A live brass bar, 10 x 78 mm and at 500 V DC, must stand in front of an earthed steel plate. You are designing its foot. Heights count from the plate, lengths from the bar's middle.

Two M3 pan screws, with heads 2.4 mm high, enter the bar from below at ±17.6. They are live too, and need at least 8 mm to the plate. The plate has M4 threads at ±46, and those screws must be reachable from the front with the bar in place.

A hood slides over bar and foot from the front. It is 11.2 mm wide and 79.2 mm long inside. In both long sides it has windows at ±18, each 9 mm wide and from 9 to 13.3 mm high, and the foot must hold it there. On the left, another device begins 10 mm from the centre line.

Flame-retardant, 4,000 a year.

The foot is a hollow pedestal, moulded in polyamide PA6 of class V0. It is 14 mm high. With a 1.5 mm top and 2.4 mm of screw head inside, 10.1 mm is left between the M3 screws and the plate.

The pedestal is 11 x 78.8 mm at its foot and tapers by 0.6°, so that it draws from the mould and goes into the hood. Its side walls are 2 mm. Ears 3 mm thick reach out at both ends and carry the M4 holes at ±46, in front of which there is nothing in the way.

Four barbs, 8 mm wide, hold the hood. Each has a flat underside at 9 mm and a slope above it, so the hood slides on and then catches. They reach 6.3 mm from the centre line, 0.7 mm past the hood's inner face. Openings in the walls below the barbs let the core form their undersides, and a straight mould without slides is enough.

The model, in OpenSCAD:

```openscad
// Bar base. A hollow pedestal that holds the bar 14 mm off the earthed plate.

$fn = 96;

DRAFT = 0.6;
MOULD_FILLET = 0.4;
SCREW_HOLE = 4.5;
SMALL_HOLE = 3.4;
BAR_WIDTH = 10;
BAR_LENGTH = 78;
WAY_PITCH = 8.8;
BAR_SCREWS = 4 * WAY_PITCH;
WALL = 1.5;
BASE_H = 14;
EAR = 3;
BASE_SCREWS = 92;
HOOD_PLAY = 0.6;
BARB = 0.7;
BARB_WIDTH = 8;
BARB_H = 4;
BARB_Z = 9;
BARB_PITCH = 36;
eps = 0.01;

// Hull of the child, set at the four corners of a rectangle.
module corners(length, width, corner) {
    hull()
        for (x = [-1, 1], y = [-1, 1])
            translate([x * (length / 2 - corner), y * (width / 2 - corner), 0])
                children();
}

// Rounded rectangle, extruded up from z = 0; a taper narrows it.
module block(length, width, height, corner, taper = 0) {
    corners(length, width, corner)
        cylinder(h = height, r1 = corner, r2 = corner - height * tan(taper));
}

// Tapered hollow, open at the bottom, with a fillet around its roof.
module hollow(length, width, height, corner, taper, fillet) {
    arc_z = height - fillet;
    arc_x = corner - arc_z * tan(taper) - fillet / cos(taper);
    steps = 24;
    corners(length, width, corner)
        rotate_extrude()
            polygon(concat(
                [[0, -eps], [corner, -eps], [corner, 0]],
                [for (i = [0 : steps])
                    let (a = taper + (90 - taper) * i / steps)
                    [arc_x + fillet * cos(a), arc_z + fillet * sin(a)]],
                [[0, height]]
            ));
}

// Two round holes, mirrored through the axis.
module holes(diameter, z0, z1, pitch) {
    for (y = [-pitch / 2, pitch / 2])
        translate([0, y, z0 - eps])
            cylinder(h = z1 - z0 + 2 * eps, d = diameter);
}

module barbs() {
    for (y = [-BARB_PITCH / 2, BARB_PITCH / 2], side = [0, 1])
        translate([0, y, 0])
            mirror([side, 0, 0])
                translate([BAR_WIDTH / 2, 0, BARB_Z])
                    rotate([90, 0, 0])
                        linear_extrude(BARB_WIDTH, center = true)
                            polygon([[0, 0], [BARB + HOOD_PLAY, 0], [BARB + HOOD_PLAY, 1.2], [0, BARB_H]]);
}

module barb_windows() {
    bottom = BARB_WIDTH / 2 + 1;
    top = bottom - BARB_Z / tan(87);
    for (y = [-BARB_PITCH / 2, BARB_PITCH / 2])
        translate([0, y, 0])
            rotate([90, 0, 90])
                linear_extrude(2 * BAR_WIDTH, center = true)
                    polygon([[-bottom, -eps], [bottom, -eps], [bottom, 0],
                             [top, BARB_Z], [-top, BARB_Z], [-bottom, 0]]);
}

difference() {
    union() {
        block(BAR_WIDTH + 1, BAR_LENGTH + 0.8, BASE_H, corner = 1, taper = DRAFT);
        block(BAR_WIDTH, BASE_SCREWS + BAR_WIDTH, EAR, corner = 3);
        barbs();
    }
    hollow(BAR_WIDTH - 2 * WALL, BAR_LENGTH - 2 * WALL, BASE_H - WALL,
           corner = 1, taper = DRAFT, fillet = MOULD_FILLET);
    holes(SCREW_HOLE, 0, EAR, BASE_SCREWS);
    holes(SMALL_HOLE, BASE_H - WALL, BASE_H, BAR_SCREWS);
    barb_windows();
}
```
